- One of two arches that guard the camera and boards of a racing quadcopter. One shape must serve left and right.
- Datum: centre of the craft, x toward the tail, z up; the deck is at z = 9.
- Feet: M3 screws come up through the deck at x = ±37.2, entering 6 mm.
- Antenna plate, 8 mm long: one M3 screw, entering 4 mm, at (35.2, 34.2) on a flat facing back and 28 degrees above level.
- Side plate: an M2 screw at (-43, 30.5). An M3 screw passes through at (-14.5, 66).
- Inside: boards to x = ±18 and z = 34, and a camera case 26 mm square that tilts about (-28, 39) from level to 40 degrees up.
- Outside: stay within x = ±50 and z = 80.
- Load: 300 N downward on top, without a lasting bend.
- 4,000 a year, outdoors.

Take the 300 N at mid-span with the feet free to spread: 300 x 74.4 / 4 = 5.6 N m. A band 5 mm thick and 7.7 mm deep, less a 3 mm slot, has a section of 46 mm³ and sees about 120 MPa. Aluminium 6061-T6 yields at about 276 MPa.

The outline is a chain of tangent arcs with one 9 mm straight, which seats the antenna plate. It is milled flat from plate. Only the three M3 threads are then drilled from the edges, and each keeps 1 mm of metal on either side.

The front leg leans forward, away from its upright foot screw. A heel 11 mm high fills in behind it, so the 7 mm thread and its drill point stay in solid metal.

Two slots and three small holes lighten the band. Nothing is handed, so the same rail fits both sides.

The model, in FreeCAD:

```python
"""Rail. Lies flat: x as in the aircraft, y its height. The same rail serves both sides."""

from math import cos, radians, sin, tan
import FreeCAD as App
import Part
from FreeCAD import Vector

WHEELBASE = 215
ARM_T = 4
BOTTOM_T = 3
PAD_T = 2
Z_BOTTOM = PAD_T
Z_ARM = Z_BOTTOM + BOTTOM_T
Z_DECK = Z_ARM + ARM_T
FOOT_X = 37.2
CLEAR_M3 = 3.2
RAIL_T = 5
RAIL_DEPTH = 7.7
RAIL_START, RAIL_HEADING = (-40.3, Z_DECK), 117
RAIL_ARCS = [(78, 33.5), (22, 91.5), (85, 41.5), (30, 12.5), (0, 9), (40, 45)]  # radius and sweep; radius 0: a straight and its length
HEEL_X, HEEL_H = -32, 11  # metal round the front foot's thread
RAIL_SLOTS, RAIL_SLOT_W = [((-0.5, 61.6), (8.5, 56.8)), ((17.5, 50.2), (25.5, 42.2))], 3
RAIL_HOLES = [((-5.5, 64), 2), ((13, 53.9), 2), ((36.8, 21.5), 4)]
FOOT_THREAD, SEAT_THREAD, TAP_ROOM = 7, 5, 1
SPACER_AT = (-14.5, 66)
SIDE_SCREW_AT = (-43, 30.5)


def polar(r, angle):
    return r * cos(radians(angle)), r * sin(radians(angle))


def plate(edges):
    """The rail's thickness of the outline that edges make."""
    return Part.Face(Part.Wire(edges)).extrude(Vector(0, 0, RAIL_T))


def upright_edge(shape, at):
    """The edge through the thickness that is nearest to at."""
    middle = Vector(*at, RAIL_T / 2)
    upright = [e for e in shape.Edges if abs(e.CenterOfMass.z - RAIL_T / 2) < 1e-4]
    return min(upright, key=lambda e: e.CenterOfMass.distanceToPoint(middle))


def rail_stations(inset):
    """Where each arc of the rail starts and the last one ends, inset from its outer edge: (x, z, heading)."""
    (x, z), heading, out = RAIL_START, RAIL_HEADING, []
    for radius, sweep in RAIL_ARCS + [(0, 0)]:
        dx, dz = polar(inset, heading - 90)
        out.append((x + dx, z + dz, heading))
        dx, dz = polar(2 * radius * sin(radians(sweep / 2)), heading - sweep / 2) if radius else polar(sweep, heading)
        x, z, heading = x + dx, z + dz, heading - sweep * bool(radius)
    return out


def dome(inset):
    """All that lies under the rail's outer edge, less inset, and above the deck."""
    stations = rail_stations(inset)
    edges = []
    for (x0, z0, heading), (x1, z1, _), (radius, sweep) in zip(stations, stations[1:], RAIL_ARCS):
        start, end = Vector(x0, z0, 0), Vector(x1, z1, 0)
        if radius:
            r = radius - inset
            center = start + Vector(*polar(r, heading - 90), 0)
            middle = center + Vector(*polar(r, heading + 90 - sweep / 2), 0)
            edges.append(Part.Arc(start, middle, end).toShape())
        else:
            edges.append(Part.LineSegment(start, end).toShape())
    (x0, z0, heading), (x1, z1, _) = stations[0], stations[-1]
    edges += Part.makePolygon([Vector(x1, z1, 0), Vector(x1, 0, 0), Vector(x0 - z0 / tan(radians(heading)), 0, 0), Vector(x0, z0, 0)]).Edges
    above_deck = Part.makeBox(WHEELBASE, WHEELBASE, RAIL_T, Vector(-WHEELBASE / 2, Z_DECK, 0))
    return plate(edges).common(above_deck)


def slot(start, end, width):
    """A straight slot; start and end are the centres of its round ends."""
    a, b = Vector(*start, 0), Vector(*end, 0)
    along = (b - a).normalize() * (width / 2)
    side = Vector(-along.y, along.x, 0)
    return plate([
        Part.LineSegment(a - side, b - side).toShape(),
        Part.Arc(b - side, b + along, b + side).toShape(),
        Part.LineSegment(b + side, a + side).toShape(),
        Part.Arc(a + side, a - along, a - side).toShape(),
    ])


(_x0, _z0, _heading), (_x1, _z1, _) = rail_stations(0)[4:6]
ANTENNA_SEAT, ANTENNA_RISE = ((_x0 + _x1) / 2, (_z0 + _z1) / 2), _heading + 90


def rail_threads():
    """Mouth, way and depth of the M3 threads in the rail's feet and under the antenna plate."""
    return [((-FOOT_X, Z_DECK, RAIL_T / 2), (0, 1, 0), FOOT_THREAD), ((FOOT_X, Z_DECK, RAIL_T / 2), (0, 1, 0), FOOT_THREAD),
            ((*ANTENNA_SEAT, RAIL_T / 2), (*polar(-1, ANTENNA_RISE), 0), SEAT_THREAD)]


heel_corners = [(-FOOT_X, Z_DECK), (HEEL_X, Z_DECK), (HEEL_X, Z_DECK + HEEL_H), SIDE_SCREW_AT]
heel = plate(Part.makePolygon([Vector(*c, 0) for c in heel_corners + heel_corners[:1]]).Edges)
heel = heel.makeFillet(4, [upright_edge(heel, (HEEL_X, Z_DECK + HEEL_H))])

rail = dome(0).cut(dome(RAIL_DEPTH)).fuse(heel).removeSplitter()
rail = rail.makeFillet(6, [upright_edge(rail, SIDE_SCREW_AT)])
for ends in RAIL_SLOTS:
    rail = rail.cut(slot(*ends, RAIL_SLOT_W))
for at, d in RAIL_HOLES + [(SPACER_AT, CLEAR_M3), (SIDE_SCREW_AT, 2)]:
    rail = rail.cut(Part.makeCylinder(d / 2, RAIL_T, Vector(*at, 0)))
for at, way, depth in rail_threads():
    rail = rail.cut(Part.makeCylinder(1.5, depth, Vector(*at), Vector(*way)))
    rail = rail.cut(Part.makeCylinder(1.25, depth + TAP_ROOM, Vector(*at), Vector(*way)))

result = rail.removeSplitter()
Part.show(result)
```
